Needed at 12,800 a year: a small lug that fixes an upright insulating barrier, 4.76 mm thick and about 3.5 kg, to a steel frame channel with a flat 53 mm wide. The barrier's 9 mm hole for an M8 × 16 bolt lies 30 mm from the channel's face, and two lugs hold each barrier; beside the outer barriers a steel plate stands 25 mm away on the lug's side, so the bolts are driven from the other. The lug is earthed, and in the switch bays the bare 14.4 kV contact plates begin 190 mm out from the channel and 86.6 mm to the side of the barrier, from which it must keep 152 mm in air.

At the outer barriers some 16 mm is left behind the lug, too little to get at a loose nut with ease, so the lug itself holds the thread. That sets its thickness. In 9.53 mm plate an M8 thread has 9.53 / 1.25 = 7.6 turns, and the 16 mm bolt passes right through it after the barrier.

A flat blank does the rest. It is laser-cut from S235, tapped, and welded to the channel by its square end; the thread is masked when the frame is painted. At 32 mm wide it stays on the channel's flat.

The hole sits 30 mm from the foot, and the lug ends 15 mm beyond it, at 45 mm. That leaves 145 mm outward and 77 mm sideways to the live metal, or √(145² + 77²) = 164 mm, more than the 152 mm required. The two outer corners are rounded to 10 mm, since a sharp earthed corner would concentrate the field.

The model, in CadQuery:

```python
"""Barrier clip."""

import cadquery as cq

HEAVY = 9.53
CLIP_W, CLIP_L, CLIP_HOLE = 32, 45, 30

clip = (
    cq.Workplane("XY")
    .box(HEAVY, CLIP_W, CLIP_L)
    .translate((0, 0, -CLIP_L / 2))
    .edges("|X and <Z")
    .fillet(10)
)
hole = cq.Workplane("YZ").center(0, -CLIP_HOLE).circle(8 / 2).extrude(HEAVY, both=True)  # M8
clip = clip.cut(hole)

result = clip
```
